The battery is almost a third of a 3 kg drone, so its place sets the balance. We need a tray that holds it and lets us move it.

Datum: the middle of the four support posts, at their tops; x sideways, y aft.
- The posts, 5.5 mm across, stand at x = ±43, y = ±35, and take 2.2 mm tapping screws. Between them, 1.5 mm is free below the tops.
- The pack is 75 x 132 x 55 mm (x, y, z) and weighs 900 g.
- It must be able to shift 8 mm fore and aft of the middle, and stay put there.
- Two hook-and-loop straps, 16 x 0.8 mm, go round pack and tray.
- An airspeed sensor of 16 x 16 mm is taped beside the pack at x = 49, y = -1.

A hard landing presses the pack down with 50 N. The pack may be changed after every flight. 60 a year.

Setting the balance is done by the tray, not the pack. Each post has a row of five 2.5 mm holes, 4 mm apart, so the tray moves 8 mm each way. A step shifts the aircraft's balance by 0.9 x 4 / 3 = 1.2 mm. Every new pack then lands in the same place.

A stop at each corner, 15 mm high and 1.6 thick, locates the pack with 0.3 mm of play. Open sides between the stops leave room for fingers.

The 50 N should reach the posts without bending the plate. So the strap slots, 2 x 17 mm, lie 16 mm fore and aft of the middle, between the rows of holes, and the plate stays whole from pack to posts. The straps pass below in the 1.5 mm that is free.

The plate is 1.6 mm thick, with two large windows under the pack to save weight, and an ear for the sensor. Powder-printed PA12 suits the mix of plate and upright stops, and takes knocks from a 900 g pack. It is printed flat.

The part in FreeCAD (millimetres):

```python
"""Battery tray. A cradle with a stop at each corner of the pack, rows of holes to set the balance, and an ear for the airspeed sensor.
The middle of the four posts lies at y = -227 here, and their tops at z = 0; +x is the aircraft's left."""

import FreeCAD as App
import Part
from FreeCAD import Vector

GAP = 0.3
PLY_HOLE = 2.5
CRADLE_T, CRADLE_RAIL, STOP_H, STOP_T = 1.6, 100, 15, 1.6
BATTERY = (75, 132, 55)
BATTERY_Y = -227
BATTERY_SCREWS, TRIM_STEP, TRIM_HOLES = [(43, BATTERY_Y - 35), (43, BATTERY_Y + 35)], 4, 5
STRAP_DY = 16
STRAP_W = 16
STRAP_SLOT = 2
SENSOR = (16, 16, 5)
SENSOR_AT = (49, -228)


def both(*points):
    """The points, and their twins on the right side."""
    return [(side * x, *rest) for x, *rest in points for side in (1, -1)]


def block(x, y, width, length, radius=0, z=0, height=CRADLE_T):
    """A box centred on x, y that stands on z, with its upright edges rounded."""
    box = Part.makeBox(width, length, height, Vector(x - width / 2, y - length / 2, z))
    if radius:
        box = box.makeFillet(radius, [e for e in box.Edges if e.BoundBox.ZLength > height / 2])
    return box


side, end = BATTERY[0] / 2, BATTERY[1] / 2 + GAP

cradle = block(0, BATTERY_Y, 2 * (side + GAP + STOP_T), 2 * (end + STOP_T)).multiFuse([
    block(0, BATTERY_Y, 2 * BATTERY_SCREWS[0][0] + 7, CRADLE_RAIL, 4),
    block(*SENSOR_AT, *SENSOR[:2], 1.5),
]).removeSplitter()

cuts = []
for x, y in both(*BATTERY_SCREWS):
    for i in range(TRIM_HOLES):
        dy = (i - (TRIM_HOLES - 1) / 2) * TRIM_STEP
        cuts.append(Part.makeCylinder(PLY_HOLE / 2, CRADLE_T, Vector(x, y + dy, 0)))
for s in (1, -1):
    for x in (-(BATTERY[0] + STRAP_SLOT) / 2, (BATTERY[0] + STRAP_SLOT) / 2):
        cuts.append(block(x, BATTERY_Y + s * STRAP_DY, STRAP_SLOT, STRAP_W + 1))
    cuts.append(block(0, BATTERY_Y + s * (end - 2) / 2, 2 * side - 12, end - 8, 6))
    cuts.append(block(0, BATTERY_Y + s * (end + STOP_T), 2 * side - 24, 4, 1))
cradle = cradle.cut(cuts)

stops = block(0, BATTERY_Y, 2 * (side + GAP + STOP_T), 2 * (end + STOP_T), z=CRADLE_T, height=STOP_H)
for width, length in [
    (2 * (side + GAP), 2 * end),
    (2 * side - 16, 3 * end),
    (3 * side, 2 * end - 16),
]:
    stops = stops.cut(block(0, BATTERY_Y, width, length, z=CRADLE_T, height=STOP_H))

result = cradle.multiFuse(stops.Solids).removeSplitter()
Part.show(result)
```
